Inside a welding inverter, capacitors and copper bars hold 560 V. An electrician who opens the door must see them but not touch them from the front.

Datum: the first of three posts; x to the right, y up, in the plane of the mounting panel.

- Posts: 16 mm across, with M6 threads, at (0, 0), (310, 120) and (310, -210). Their ends stand 230 mm off the panel.
- Bare live metal: from x = 0 to 295 and from y = -171 to 97, up to about 150 mm off the panel.
- A breaker begins at x = -49 and stands 90 mm off the panel. In front of the posts 15 mm is free before the door.
- A test finger pushing with 10 N anywhere may not reach live metal.
- It must insulate and not feed a fire.
- 30 a year.

To be seen through, to insulate and to resist fire, the cover is a flat sheet of flame-retardant clear polycarbonate. It is cut to shape without tooling.

It measures 484 x 624 mm and fills the cabinet's front opening of 490 x 630 mm. A sheet that ended 27 mm past the live metal would leave its edges open: a hand that goes round one of them reaches the metal, 80 mm behind. Walls back to the panel would be crossed by power cables, hoses and leads. The full sheet needs no walls. Its edge lies 3 mm inside the opening's rim and its front 11.2 mm behind it, which leaves √(3² + 11.2²) = 11.6 mm along the straight edges, too little for the 12 mm test finger. The corners have an 8 mm radius, as hands work round them.

Six 6.6 mm holes match the posts. The brief's three posts would leave the top and the lower left corner loose, so three more of the same kind are asked of the mounting panel's designer, at (310, 310), (-120, 348) and (-90, -250), each with a 6.6 mm hole in the panel. The left edge gives most: it overhangs the first post by 157 mm, and the right-hand posts, 310 mm beyond that post, hold the sheet down. At 6 mm thickness a strip 150 mm wide bends there by 10 x 157² x 467 / (3 x 2,400 x 2,700) = 6 mm under 10 N. At 4 mm it would be 20 mm, and the gap at the rim would open to 33 mm, enough for a hand. The live metal lies 80 mm behind, so a finger that pushes on the sheet stays well away.

At the rounded corners the gap is √((11√2 − 8)² + 11.2²) = 13.5 mm, and a push at an edge widens it elsewhere. Both can let the test finger in, but it is only 80 mm long. The nearest live metal is at the right edge, 32 mm inward and 80 mm back. Even if the sheet gives 2 mm there, that is √(32² + 78²) = 84 mm away. At the left edge it is 157 mm inward.

An 18 mm hole at (-102, 123) lets the breaker's shaft, 10 mm square, through to the handle on the door. A notch in the lower edge, 30 mm wide and 32 mm deep, takes the door's earth lead, and the sheet comes off without undoing it. From the notch's end the live metal is √(59² + 80²) = 99 mm away, again out of the finger's reach. The current sensor's lead runs within about 2 mm of the sheet, so the wiring's designer is asked to tie it 10 mm nearer the panel.

The fuses, the motor starter and the control board lie behind the sheet too: its six screws come out before any work on them.

With washers and screw heads on top the cover takes 12 mm of the 15 mm before the door. The door's latches reach in to 10 mm from the posts' ends, and clear the sheet by 4 mm.

CAD program (CadQuery, mm):

```python
"""Link cover. The origin is in front of the mounting panel's middle, level with the posts' ends; the first post is at (-85, -50)."""

import cadquery as cq

CLEAR = {3: 3.4, 4: 4.5, 5: 5.5, 6: 6.6, 8: 9, 10: 11, 12: 13.5}
LINK_COVER, LINK_COVER_T, COVER_POSTS = ((-242, 242), (-312, 312)), 6, [(-85, -50), (225, 70), (225, -260), (225, 260), (-205, 298), (-175, -300)]  # fills the cabinet's opening, and so keeps fingers off the charged link
SHAFT_AT, SHAFT_HOLE_D = (-187, 73), 18  # for the breaker's shaft
LEAD_NOTCH_X, LEAD_NOTCH = 97, (30, 32)  # in the lower edge, for the door's earth lead: width, depth

(x0, x1), (y0, y1) = LINK_COVER

result = (
    cq.Workplane("XY")
    .box(x1 - x0, y1 - y0, LINK_COVER_T, centered=False)
    .translate((x0, y0, 0))
    .cut(
        cq.Workplane("XY")
        .center(LEAD_NOTCH_X, y0)
        .rect(LEAD_NOTCH[0], 2 * LEAD_NOTCH[1])
        .extrude(LINK_COVER_T)
    )
    .edges("|Z")
    .fillet(8)
    .cut(
        cq.Workplane("XY")
        .pushPoints(COVER_POSTS)
        .circle(CLEAR[6] / 2)
        .extrude(LINK_COVER_T)
    )
    .cut(
        cq.Workplane("XY")
        .pushPoints([SHAFT_AT])
        .circle(SHAFT_HOLE_D / 2)
        .extrude(LINK_COVER_T)
    )
)
```
